Under a wafer box of 8.1 kg, this exchangeable plate centres the box on a load port and carries its tag at the back; 30,000 a year, for −20 to 60 °C. From the wafer axis at the pins' feet (mm, y to the door, z up), the port has round-topped pins, 12 across and 13 high, at (±115, 80) and (0, −120), sensors at z 2 at (0, −30), (±75, −20) and (±60, 105), code pins at y −112, x ±45 and ±70, which need 10 mm holes, open or plugged, and clamps at y 0 and 100, the front one pulling down 40 N. The shell's floor slopes from z 30 at the back to 24 in front, with 12 mm dowels at (0, ±70), and its skirts have 30 mm windows from z 8.7 up at (±148, −60) and (±160, 63).

The plate has to find three pins and come off when worn, so it is moulded in polycarbonate, tough in the cold, and clips on. Three round sockets would fight its shrinkage. Three radial grooves keep the same centre whatever it shrinks, and their 45° flanks guide the box down onto it.

Each groove is a 3 mm roof in a tub whose walls rise to the shell's floor, so weight passes from pin to shell. The tubs clear the deck by 1.5. One dowel socket is round; the other is 2 mm longer, so that only one sets the place lengthways.

Four barbs reach 1.2 to 1.4 into the skirts' windows. Each stands on a strip 2.7 thick beside a 52 mm slit, strained by up to 12 × 1.4 × 2.7 / 52² = 1.7% as it snaps. Ribs 2.2 thick stiffen the 3 mm plate. One runs along the front clamp's lip, which may still bend by 1.4 to 1.8, an estimate to be tested.

The model, in FreeCAD:

```python
"""Base plate."""

import FreeCAD as App
import Part
from FreeCAD import Vector
import math

DRAFT = 0.6
FIT = 0.2
MID = 166.5
FACE_Y = 166
BACK_Y = -168
BACK_HALF = 136.5
ROOF_SLOPE = 1.2
SIDE = [(121, BACK_Y, 14), (128.5, -96, 6), (158, -40, 8), (160, 101, 6), (167.5, 116, 8), (168.2, FACE_Y)]
SKIRT_T = 3
SKIRT_TOP = 34
SKIRT_SLANT = 10
SKIRT_WINDOWS = (-60, 63)
BASE_Z, BASE_T, BASE_BACK, BASE_FRONT, TAG_W = 9, 3, -166, 122, 106
PORT_PINS, VEE_APEX = [(115, 80), (-115, 80), (0, -120)], 14.5
FOOT_Z = 1.5  # the lowest faces: on the pins, the box clears the port's deck by this
DOWELS, DOWEL_D, BASE_BARB = (-70, 70), 12, 1.2
LIP_RIB_Y = BASE_FRONT - 3  # a rib on the front hold-down lip, and one between the front V grooves, carry the port's clamp
BASE_RIBS = [(-85, 120), (25, 148), (PORT_PINS[0][1], 80), (LIP_RIB_Y, 136)]  # y and half length
SENSOR_PADS = [(0, -30), (75, -20), (-75, -20), (60, 105), (-60, 105)]
INFO_PADS, INFO_D, PAD_Z, PLUG_HEAD = [(-70, -112), (-45, -112), (45, -112), (70, -112)], 10, 2, 1.2
X, Z = Vector(1, 0, 0), Vector(0, 0, 1)


def outline(points, plane):
    """A closed wire through (u, v) or (u, v, corner radius)."""
    pts = [plane.multVec(Vector(p[0], p[1], 0)) for p in points]
    corners = []
    for i, p in enumerate(points):
        corner = pts[i]
        r = p[2] if len(p) > 2 else 0
        if not r:
            corners.append((corner, None, corner))
            continue
        a = (pts[i - 1] - corner).normalize()
        b = (pts[(i + 1) % len(pts)] - corner).normalize()
        angle = a.getAngle(b) / 2
        start = corner + a * (r / math.tan(angle))
        end = corner + b * (r / math.tan(angle))
        middle = corner + (a + b).normalize() * (r / math.sin(angle) - r)
        corners.append((start, middle, end))
    edges = []
    for i, (start, middle, end) in enumerate(corners):
        if middle is not None:
            edges.append(Part.Arc(start, middle, end).toShape())
        following = corners[(i + 1) % len(corners)][0]
        if end.distanceToPoint(following) > 1e-6:
            edges.append(Part.LineSegment(end, following).toShape())
    return Part.Wire(edges)


def both(half):
    """The right half of an outline, and its mirror image."""
    return half + [(-p[0], *p[1:]) for p in reversed(half) if p[0]]


def rectangle(u, v, r=0):
    return [(u[0], v[0], r), (u[1], v[0], r), (u[1], v[1], r), (u[0], v[1], r)]


def prism(points, plane, depth):
    """An outline extruded along the plane's normal."""
    return Part.Face(outline(points, plane)).extrude(plane.Rotation.multVec(Z * depth))


def block(plane, u, v, depth, draft=DRAFT, r=0):
    """A drafted block that stands on the plane, between u[0], u[1] and v[0], v[1]."""
    if not draft:
        return prism(rectangle(u, v, r), plane, depth)
    d = abs(depth) * math.tan(math.radians(draft))
    end = rectangle((u[0] + d, u[1] - d), (v[0] + d, v[1] - d), r - d if r else 0)
    return Part.makeLoft([outline(rectangle(u, v, r), plane), outline(end, plane * raised(depth))], True, True)


def drafted_slot(y, length, r, z, depth):
    """A slot along y with end radius r at z, which narrows over the depth."""
    low, high = (r, z), (r - abs(depth) * math.tan(math.radians(DRAFT)), z + depth)
    if depth < 0:
        low, high = high, low
    (r0, z0), (r1, z1) = low, high
    y0 = y - length / 2
    end = Part.makeCone(r0, r1, z1 - z0, Vector(0, y + length / 2, z0), Z, 180)
    other_end = end.rotated(Vector(0, y, 0), Z, 180)
    section = Part.makePolygon([Vector(-r0, y0, z0), Vector(r0, y0, z0), Vector(r1, y0, z1), Vector(-r1, y0, z1), Vector(-r0, y0, z0)])
    middle = Part.Face(section).extrude(Vector(0, length, 0))
    return middle.multiFuse([end, other_end]).removeSplitter()


def about(middle, width):
    return middle - width / 2, middle + width / 2


def raised(z):
    """The horizontal plane at z."""
    return App.Placement(Vector(0, 0, z), App.Rotation())


def across(y):
    """The plane at y on which u is x and v is z."""
    return App.Placement(Vector(0, y, 0), App.Rotation(X, 90))


def under(point, normal):
    """A large box below the plane through the point."""
    box = Part.makeBox(600, 600, 100, Vector(-300, -300, -100))
    return box.transformed(App.Placement(point, App.Rotation(Z, normal)).toMatrix())


def roof(y):
    return MID + BACK_HALF + (y - BACK_Y) * math.tan(math.radians(ROOF_SLOPE))


def floor(y):
    return 2 * MID - roof(y)


def side_x(y):
    (x0, y0, *_), (x1, y1, *_) = next(pair for pair in zip(SIDE, SIDE[1:]) if y <= pair[1][1])
    return x0 + (x1 - x0) * (y - y0) / (y1 - y0)


def side_line(y0, y1, shift=0):
    """The side wall's outer face between y0 and y1, moved out by shift."""
    return [(side_x(y) + shift, y) for y in (y0, *[p[1] for p in SIDE if y0 < p[1] < y1], y1)]


def skirt_shift(z):
    """How far the skirt's inner face lies outside the side wall."""
    return (SKIRT_TOP - z) * math.tan(math.radians(SKIRT_SLANT)) - SKIRT_T - 0.8


def vee_planes():
    """For each port pin: a plane whose u runs outward along its groove, and the groove's two ends."""
    return [
        (App.Placement(Vector(), App.Rotation(Z, math.degrees(math.atan2(y, x)))), 0.8 * math.hypot(x, y) - 9, math.hypot(x, y) + 11)
        for x, y in PORT_PINS
    ]


top, edge, level = BASE_Z + BASE_T, skirt_shift(BASE_Z + 8) - 0.4, raised(BASE_Z)
half = [(TAG_W / 2, BASE_BACK + 1), (TAG_W / 2 + 1, -148, 5), (side_x(-111) + edge, -111, 8), *side_line(SIDE[1][1], 100, edge), (140, BASE_FRONT, 8)]

# a barb on a beam that a slit frees from the plate
beam = block(raised(top - 1), (-2.6, -0.1), about(0, 57), 6)
reach = skirt_shift(BASE_Z) - edge + BASE_BARB
barb = prism([(-1, BASE_Z), (reach, BASE_Z), (reach, BASE_Z + 0.8), (-1, BASE_Z + 5)], across(6), 12)
spring = beam.fuse(barb).removeSplitter()
slit = Part.makeBox(3, 52, 10, Vector(-4.2 - 1.5, -26, top - 5))

p = prism(both(half), level, BASE_T)
for y in SKIRT_WINDOWS:
    y -= 6
    slant = math.degrees(math.atan2(side_x(y + 1) - side_x(y), 1))
    for s in (1, -1):
        seat = App.Placement(Vector(s * (side_x(y) + edge), y, 0), App.Rotation(Z, 90 - s * (90 + slant))).toMatrix()
        p = p.fuse(spring.transformed(seat)).removeSplitter()
        p = p.cut(slit.transformed(seat))

# stiffening ribs, sensor pads, info pad holes and dowel sockets
for s in (1, -1):
    p = p.fuse(block(raised(top - 1), about(s * 30, 2.2), (-150, LIP_RIB_Y), 11.5))
    p = p.fuse(block(raised(top - 1), about(s * 95, 2.2), (-115, 45), 9))
for y, w in BASE_RIBS:
    p = p.fuse(block(raised(top - 1), (-w, w), about(y, 2.2), 12.5))
p = p.removeSplitter()
for pads, z in ((SENSOR_PADS, PAD_Z), (INFO_PADS, PAD_Z + PLUG_HEAD)):
    for x, y in pads:
        r = 8 - (BASE_Z - z) * math.tan(math.radians(1))
        p = p.fuse(Part.makeCone(r, 8, BASE_Z - z, Vector(x, y, z)))
p = p.removeSplitter()
depth = top - PAD_Z - 2.5
for x, y in SENSOR_PADS:
    p = p.cut(Part.makeCone(5.2, 5.6, 2 * depth, Vector(x, y, top - depth)))
for x, y in INFO_PADS:
    p = p.cut(Part.makeCylinder(INFO_D / 2, 2 * top, Vector(x, y, 0)))
for y, slot in zip(DOWELS, (0.01, 2)):
    p = p.fuse(drafted_slot(y, slot, (DOWEL_D + 5) / 2, top, floor(y) - top - 1)).removeSplitter()
    p = p.cut(drafted_slot(y, slot, DOWEL_D / 2 + FIT, floor(y), top - 1 - floor(y)))

# hold-down slots for the port's clamps
p = p.cut(prism(rectangle(about(0, 16), about(0, 32), 8), level, BASE_T))
p = p.cut(prism(rectangle(about(0, 40), about(100, 20), 3), level, BASE_T))

# three V grooves (SEMI E57), each in a tub whose wall carries the shell
under_shell = under(Vector(0, 0, floor(0)), Vector(0, math.tan(math.radians(ROOF_SLOPE)), 1))
for plane, near, far in vee_planes():
    u, v = (near - 3, far + 3), about(0, 45)
    foot = block(plane * raised(BASE_Z), u, v, FOOT_Z - BASE_Z, r=4)
    wall = block(plane * raised(BASE_Z), u, v, 25, r=4).common(under_shell)
    p = p.fuse(foot.fuse(wall)).removeSplitter()
    ridge = plane * App.Placement(Vector(), App.Rotation(Vector(1, 1, 1), 120))
    cavity = block(plane * raised(FOOT_Z + BASE_T), (near, far), about(0, 39), 30, -DRAFT)
    p = p.cut(cavity.cut(prism(both([(0, VEE_APEX + 4.2, 3), (VEE_APEX + 4.2, 0)]), ridge, 200)))
    groove = block(plane, (near, far), about(0, 39), 20, 1)
    p = p.cut(groove.common(prism(both([(0, VEE_APEX), (VEE_APEX, 0)]), ridge, 200)))

# tag holder
w = TAG_W / 2
tag = [(17, 13), (17, BASE_Z), (w, BASE_Z), (w - 1, 64, 4), (43, 64, 2), (42.5, 48), (35, 48), (34, 72, 2), (14, 70, 1), (15, 63.5, 1)]
holder = prism(both(tag), across(BASE_BACK), -4)
holder = holder.common(under(Vector(0, BASE_BACK + 3, BASE_Z), Vector(0, 1, math.tan(math.radians(1)))))
for x in (39, -39):
    holder = holder.cut(Part.makeBox(13, 10, 3, Vector(x - 6.5, BASE_BACK - 5, 14.5)))
p = p.fuse(holder).removeSplitter()
p = p.cut(block(raised(BASE_Z - 1), about(0, 34), (BASE_BACK - 5, BASE_BACK + 10), BASE_T + 2, 0))

result = p.removeSplitter()
Part.show(result)
```
